- This gear drives the hollow hub through which a milling spindle slides.
- All heights are measured down from the hub's shoulder, 100 mm across.
- Hub surfaces: a ground cylinder, 94.98 mm, from 0 to 10; involute splines, 43 teeth of module 2, tips 90 mm, at full depth from 35 to 46. A retaining ring sits at 46.
- Between cylinder and splines the hub is narrower.
- It meshes with 72 teeth of module 3, 20°, on an axis 216 mm away, at heights 9 to 41. Both turn at the same speed.
- Torque up to 900 N m, speed up to 1,500 rpm, oil-splashed.
- The surrounding chamber leaves 234 mm across.
- 60 are needed each year.

The mesh settles the teeth: 72 of module 3, 222 mm over the tips, which clears the chamber by 6 mm a side. The face is 32 mm wide to match the mate.

Splines carry torque well but centre poorly, so the two jobs are separated. A 95 mm bore at the top fits the hub's ground cylinder with 0.02 play and keeps the teeth true. Below it a cone leads down to the splined bore. Torque puts 20.9 kN on the splines; over 43 teeth, 3.5 mm high and 11 mm long, that is about 13 N/mm² if all bear.

The boss is 46 mm long to fill the space between shoulder and ring, and 128 mm across, for a thick wall round the splines.

42CrMo4 is turned, broached and hobbed. Induction hardening gives the flanks their wear surface, and bore, faces and flanks are ground.

CAD program (build123d, mm):

```python
"""Spindle gear. Heights (_Z) count upward, with the hub's shoulder at 138; the solid's origin lies 46 below that shoulder."""

import math
from build123d import *

SPLINE_MODULE = 2
GEAR_SPLINES = 43
PRESSURE_ANGLE, BACKLASH = 20, 0.1  # each tooth is so much thinner
SPUR_MODULE, SPUR_TEETH = 3, 72
SPUR_Z = (97, 129)
GEAR_BOSS_D, GEAR_BOSS_Z = 128, (92, 138)
GEAR_PILOT_D = 95
GEAR_PILOT_Z = 128
GEAR_RECESS_Z = 120
CUT = Mode.SUBTRACT


def polar(r, angle):
    return r * math.cos(angle), r * math.sin(angle)


def span(pair):
    return pair[1] - pair[0]


def spline_diameters(teeth):
    """The neck behind the hub's splines, the bore of the gear, and the tips of the hub's splines."""
    return [SPLINE_MODULE * (teeth + more) for more in (-3, -1.5, 2)]


def outline(plane, *corners):
    """A closed outline. A third number rounds that corner, or chamfers it if negative."""
    with BuildSketch(plane) as sketch:
        with BuildLine():
            Polyline(*[corner[:2] for corner in corners], close=True)
        make_face()
        for u, v, size in [corner for corner in corners if len(corner) == 3]:
            vertex = sketch.vertices().sort_by_distance((u, v, 0))[0]
            if size > 0:
                fillet(vertex, size)
            else:
                chamfer(vertex, -size)
    return sketch.sketch


def turned(*corners, zero=0):
    """Half the section of a round piece, as (diameter, height); the height 'zero' becomes the piece's origin."""
    return outline(Plane.XZ, *[(d / 2, z - zero, *edge) for d, z, *edge in corners])


def half_tooth(r, module, teeth, backlash, pressure=PRESSURE_ANGLE):
    """Half the angle that an involute tooth takes up at radius r."""
    pitch_r, pressure = module * teeth / 2, math.radians(pressure)
    roll = math.acos(min(1, pitch_r * math.cos(pressure) / r))
    return (math.pi * module / 2 - backlash) / (2 * pitch_r) + math.tan(pressure) - pressure - math.tan(roll) + roll


def hobbed_gaps(module, teeth):
    """All tooth gaps of a spur gear or a splined shaft, with rounded roots; a tooth stands on +x."""
    pitch_r = module * teeth / 2
    flank = [polar(r, math.pi / teeth - half_tooth(r, module, teeth, BACKLASH)) for r in (pitch_r + 1.1 * module, pitch_r, pitch_r - 0.95 * module)]
    with BuildSketch() as gap:
        with BuildLine():
            side = ThreePointArc(*flank)
            root = TangentArc(side @ 1, (pitch_r - 1.25 * module, 0.15 * module), tangent=side % 1)
            mirror(about=Plane.XZ)
            for end in (side @ 0, root @ 1):
                Line(end, (end.X, -end.Y))
        make_face()
    with BuildSketch() as gaps:
        with PolarLocations(0, teeth, 180 / teeth):
            add(gap.sketch)
    return gaps.sketch


def splined_bore(teeth):
    """The section of a splined hole, whose grooves end round; one lies on +x."""
    _, minor, major = spline_diameters(teeth)
    flank = [polar(d / 2, half_tooth(d / 2, SPLINE_MODULE, teeth, -BACKLASH / 2)) for d in (minor - 0.2, SPLINE_MODULE * teeth, major)]
    with BuildSketch() as groove:
        with BuildLine():
            side = ThreePointArc(*flank)
            mirror(about=Plane.XZ)
            TangentArc(flank[2], (flank[2][0], -flank[2][1]), tangent=side % 1)
            Line(flank[0], (flank[0][0], -flank[0][1]))
        make_face()
    with BuildSketch() as sketch:
        Circle(minor / 2)
        with PolarLocations(0, teeth):
            add(groove.sketch)
    return sketch.sketch


def spur_gear(hub_d, hub_z, seat, broached):
    """'seat': the corners of the bore, from above. 'hub_d' and 'hub_z' are the gear's own boss, and the origin lies on its lower face."""
    tip_d = SPUR_MODULE * (SPUR_TEETH + 2)
    with BuildPart() as gear:
        revolve(turned((hub_d, hub_z[0], -1), (hub_d, SPUR_Z[0], 3), (tip_d, SPUR_Z[0], -1.5),
                       (tip_d, SPUR_Z[1], -1.5), (hub_d, SPUR_Z[1], 3), (hub_d, hub_z[1], -1), *seat, zero=hub_z[0]))
        for gaps in (*broached, hobbed_gaps(SPUR_MODULE, SPUR_TEETH)):
            extrude(gaps, span(hub_z), dir=(0, 0, 1), mode=CUT)
    return gear.part


(bottom, top), minor = GEAR_BOSS_Z, spline_diameters(GEAR_SPLINES)[1]
seat = [(GEAR_PILOT_D, top, -1), (GEAR_PILOT_D, GEAR_PILOT_Z - 1), (minor, GEAR_RECESS_Z), (minor, bottom, -0.5)]

result = spur_gear(GEAR_BOSS_D, GEAR_BOSS_Z, seat, [splined_bore(GEAR_SPLINES)])
```
